In our air-driven indexing table a gear swings 60 degrees to and fro on a fixed 35 mm journal, 40 times a minute. I need the part that separates its end faces from the parts below and above. One design serves both places.

Heights are from the top of the hub's flange:
- Flange: hardened steel, flat out to 72 mm diameter.
- Gear: hard steel, 23.2 mm high. Its underside is flat from 43 mm diameter to the tooth roots at 71.9.
- Index ring above: a flat ceiling at 25.5 mm, inside a recess of 70 mm diameter.
- A pawl slides in a slot that is open at the gear's top. The upper one must roof it out to a radius of 33 mm.

Keep 0.2 to 0.4 mm of end play in all, so that the table's press load never reaches the gear. Only the gear's weight, about 5 N, rests here. Everything is greased. We need 600 a year.

The two rings share what the gear leaves free: 25.5 − 23.2 = 2.3 mm. At 1 mm each they leave 0.3 mm of play. At 1.2 mm they would clamp the gear and let the press load into it.

The load decides nothing. 5 N on about 2,180 mm² is 0.002 N/mm². What counts is how the ring runs against hard steel on both sides, so I choose phosphor bronze with grease.

A flat ring needs no die. It is laser-cut from 1 mm sheet, then tumbled to take off the burr that would score the faces.

The outside is 68 mm. That leaves 1 mm all round in the 70 mm recess, stays inside the tooth roots, and covers the pawl's slot to a radius of 34 mm. The bore is 35.4 mm, 0.2 mm clear of the journal on each side, so the ring floats and needs no fixing. Both faces are alike, and it cannot go in upside down.

The part in CadQuery (millimetres):

```python
"""Thrust washer."""

import cadquery as cq

WASHER_D = 68
WASHER_BORE = 35.4
WASHER_T = 1

result = (
    cq.Workplane("XY")
    .circle(WASHER_D / 2)
    .circle(WASHER_BORE / 2)
    .extrude(WASHER_T)
)
```
